A metering pump pushes resin or hardener with a pair of equal meshing gears. Design the gear; both positions use the same one.

- Housing: two round chambers 30.04 mm across, 27 mm between centres, 12 mm deep, hardened and ground, closed by flat hardened plates.
- Shaft: 11.98 mm, with a 4 × 4 × 10 mm parallel key standing 1.5 mm proud.
- Delivery: about 3 cm³ a turn, at 20 to 200 rpm.
- Pressure: up to 2.8 MPa across the pump, about 1.3 N m on the driven shaft.
- The hardener is as thin as 0.1 Pa·s, so leakage past tips and sides decides the dose.
- The resin carries mineral filler.
- 800 a year.

Centres of 27 mm and a 30 mm tip circle leave 1.5 mm of tooth above the pitch line. That is module 1.5 and 18 teeth, just enough to escape undercut at 20°. Delivery is 2π·1.5²·18·12 ≈ 3 cm³ a turn.

Leakage sets the limits. Tips at 30.00 mm run 0.02 mm from the chamber wall, and a width of 11.98 mm leaves 0.02 mm of end play in all. The bore is 11.99 mm, so the gear slides onto its shaft and finds its own place between the plates. Teeth are cut 0.1 mm thin.

The tooth load is small, under 100 N; filler is the real enemy. So the blank is turned, hobbed and broached in 16MnCr5, then case-hardened. Hardening moves the steel, so bore, tips and both faces are ground afterwards. The keyway's corners leave about 3.6 mm of metal under the tooth roots.

CAD program (CadQuery, mm):

```python
"""Pump gear."""

import math
import cadquery as cq

MODULE, TEETH, BACKLASH, GEAR_W, END_PLAY = 1.5, 18, 0.1, 12, 0.02  # 3 cm3 a turn
CENTRES = MODULE * TEETH
GEAR_D = MODULE * (TEETH + 2)
GEAR_BORE = 11.99
JOURNAL = 12
KEY = 4


def polar(r, angle):
    return r * math.cos(math.radians(angle)), r * math.sin(math.radians(angle))


KEYWAY_TO = JOURNAL / 2 + 1.8

pitch_r, pressure = CENTRES / 2, math.radians(20)
base, root = pitch_r * math.cos(pressure), pitch_r - 1.25 * MODULE
involute = lambda angle: math.tan(angle) - angle
half = lambda r: math.degrees((math.pi * MODULE / 2 - BACKLASH) / CENTRES + involute(pressure) - involute(math.acos(min(base / r, 1))))
radii = [base + (GEAR_D / 2 - base) * k / 5 for k in range(6)]

profile = cq.Workplane("XY").moveTo(*polar(root, -half(base)))
for k in range(TEETH):
    a, step = k * 360 / TEETH, 360 / TEETH
    profile = (
        profile.lineTo(*polar(base, a - half(base)))
        .spline([polar(r, a - half(r)) for r in radii[1:]], includeCurrent=True)
        .threePointArc(polar(GEAR_D / 2, a), polar(GEAR_D / 2, a + half(GEAR_D / 2)))
        .spline([polar(r, a + half(r)) for r in radii[-2::-1]], includeCurrent=True)
        .lineTo(*polar(root, a + half(base)))
        .threePointArc(polar(root, a + step / 2), polar(root, a + step - half(base)))
    )

bore = cq.Workplane("XY").circle(GEAR_BORE / 2).extrude(GEAR_W)
keyway = cq.Workplane("XY").box(KEYWAY_TO, KEY, GEAR_W, centered=(False, True, False))

result = profile.close().extrude(GEAR_W - END_PLAY).cut(bore.union(keyway))
```
